One red button switches a prosthetic arm on and off, and it is also the emergency stop. You're designing the cap that the finger meets.

It sits in an oval well, 28 mm along the forearm by 16 mm across. In the middle stands the 5 mm stem of a sealed latching switch, whose end is 6 mm above the switch's flange. The stem travels 2 mm down and must be what ends the stroke, so the cap may never land on the flange. The forearm's surface is 6.5 mm above the flange at the stem and rises about 5° toward the elbow. The cap should be easy to find by touch, and should not catch a sleeve. Water that enters the well drains away below it. Finger force only. 120 a year.

A small sloped cap with no real load is quickest as sintered PA12, dyed red through the surface so that wear shows less than on paint.

The oval is 27 x 15 mm, half a millimetre clear of the well all round. The top slopes 6° to follow the forearm. While the arm is on, the latching switch holds its stem down by up to the full 2 mm, and a cap 5 mm high could then lie 0.5 mm below the forearm's surface, just when it has to be found as the emergency stop. So the cap is 7 mm high at the centre, where it stands about 3.5 mm proud while the arm is off and never less than 1.5 mm while it is on, enough to feel. Because it stands that high, its top edge is rounded by 3 mm for the sleeve's sake.

Underneath, a 5.2 mm socket 3 mm deep is bonded on the stem, with 0.1 mm a side for glue and a chamfer at its mouth. That sets the cap's underside 3 mm above the flange. After the 2 mm stroke 1 mm remains, so the switch always reaches its own stop.

The model, in FreeCAD:

```python
"""Power button. The origin is the middle of its top, 10 mm above the switch's flange while the arm is off; X points to the elbow, Z out of the forearm."""

import FreeCAD as App
import Part
from FreeCAD import Vector

LEAD_IN = 0.3
BUTTON_OVAL = (27, 15)
BUTTON_SLOPE = 6
BUTTON_H = 7  # still 1.5 proud of the forearm when the latched switch holds it down
BUTTON_SOCKET = 3
SWITCH_STEM = 5


def bore(diameter, depth):
    """A fitting hole with a lead-in at its mouth."""
    hole = Part.makeCylinder(diameter / 2, depth)
    lead_in = Part.makeCone(diameter / 2 + LEAD_IN, diameter / 2, LEAD_IN)
    return hole.fuse(lead_in)


oval = Part.Ellipse(Vector(0, 0, -BUTTON_H), BUTTON_OVAL[0] / 2, BUTTON_OVAL[1] / 2)
button = Part.Face(Part.Wire(oval.toShape())).extrude(Vector(0, 0, 12))

above = Part.makeBox(40, 40, 20, Vector(-20, -20, 0))
above.rotate(Vector(0, 0, 0), Vector(0, 1, 0), -BUTTON_SLOPE)
button = button.cut(above)

rim = [e for e in button.Edges if e.CenterOfMass.z > -1]
button = button.makeFillet(3, rim)

socket = bore(SWITCH_STEM + 0.2, BUTTON_SOCKET)
button = button.cut(socket.translated(Vector(0, 0, -BUTTON_H)))

result = button
Part.show(result)
```
